- Carries nine welded blades of a smoke fan at 2,200 rpm, with 21 N m. One per robot, 60 a year.
- Datum: the spacer on the shaft that the hub seats against; forward is positive.
- Shaft: 20 mm, ending at 44.5, with a 6 mm key 20 mm long centred at 29.5. A 50 mm cap and one screw clamp the hub.
- Blades: 4.76 mm aluminium sheet, about 0.2 kg each, pulling 2.1 kN outward. Their roots lie on a 170 mm circle, from -34 to 12, at 49° to the plane of rotation. Each has two tangs, 4.5 mm wide, 6 mm long and 30 mm apart. Seen from the front, a root leans counterclockwise as it runs forward, and its middle lies 13 mm clockwise of a radius to which its tangs are parallel.
- A fixed guard ends at -40.
- The finished impeller must be balanced to G 6.3.
- Water mist and smoke.

The blades need a wide rim and the shaft a long bore, with little metal between. So the hub is a cup: a rim 170 mm across, 12 mm thick and 51 mm long, a 15 mm web, and a 56 mm nose that brings the bore to 45 mm. The rim reaches 2 to 3 mm past the blades at both ends, so that they can be welded along their whole root, and stays 4 mm clear of the guard.

It is turned from 6061-T6, which welds to the aluminium blades. A blade's 2.1 kN on a root of 56 × 4.76 mm is only 8 MPa, so strength lost beside the weld does no harm.

Eighteen blind 7 mm holes take the tangs and set each blade's place and angle without a jig for every blade. Nine M6 threads in the web, on a 130 mm circle, take set screws as balancing weights. A 1 g screw there corrects 65 g mm.

The part in CadQuery (millimetres):

```python
"""Impeller hub. Two holes set the place and angle of each blade; the threads in its web take set screws as balancing weights.
z runs forward; the brief's datum, the spacer's face, is at z = 259."""

import cadquery as cq
from math import cos, radians, sin, sqrt

BLADES = 9
BLADE_U = (227, 269.5)
HUB_D = 170
HUB_U = (223, 259, 274, 304)
BLADE_ANGLE = 49
BLADE_SHIFT = 13
BLADE_ROLL = 220
TANGS = (-15, 15)
TANG_L = 6
TANG_HOLE = 7
TRIM_CIRCLE = 130

KEYS = {6: (6, 3.5, 2.8), 8: (7, 4, 3.3)}  # DIN 6885 width: height, depth in the shaft, depth in the hub


def keyway(d, width):
    return cq.Workplane("XY").rect(d / 2 + KEYS[width][2], width, centered=(False, True))


BLADE_ROOT = cq.Plane(
    origin=(sqrt((HUB_D / 2) ** 2 - BLADE_SHIFT ** 2), -BLADE_SHIFT, sum(BLADE_U) / 2),
    xDir=(1, 0, 0),
    normal=(0, cos(radians(90 + BLADE_ANGLE)), sin(radians(90 + BLADE_ANGLE))),
)


def hub_blank():
    back, web, front, nose = HUB_U
    r = HUB_D / 2
    return (
        cq.Workplane("XZ")
        .polyline([
            (r - 12, back), (r - 0.5, back), (r, back + 0.5),
            (r, front - 1), (r - 1, front), (28, front),
            (28, nose - 1.5), (26.5, nose), (10.5, nose), (10, nose - 0.5),
            (10, web + 0.3), (10.3, web), (r - 12, web),
        ])
        .close()
        .revolve(360, (0, 0), (0, 1))
    )


def tang_hole(y):
    start = BLADE_ROOT.toWorldCoords((1 + 2, y, y ** 2 / 2 / BLADE_ROLL))
    return cq.Workplane("YZ", origin=start.toTuple()).circle(TANG_HOLE / 2).extrude(-(TANG_L + 4))


part = hub_blank().cut(keyway(20, 6).extrude(HUB_U[3]))

for y in TANGS:
    hole = tang_hole(y)
    for k in range(BLADES):
        part = part.cut(hole.rotate((0, 0, 0), (0, 0, 1), 360 * k / BLADES))

trim_holes = (
    cq.Workplane("XY", origin=(0, 0, HUB_U[2]))
    .polarArray(TRIM_CIRCLE / 2, 0, 360, BLADES)
    .circle(6 / 2)
    .extrude(HUB_U[1] - HUB_U[2])
)

result = part.cut(trim_holes)
```
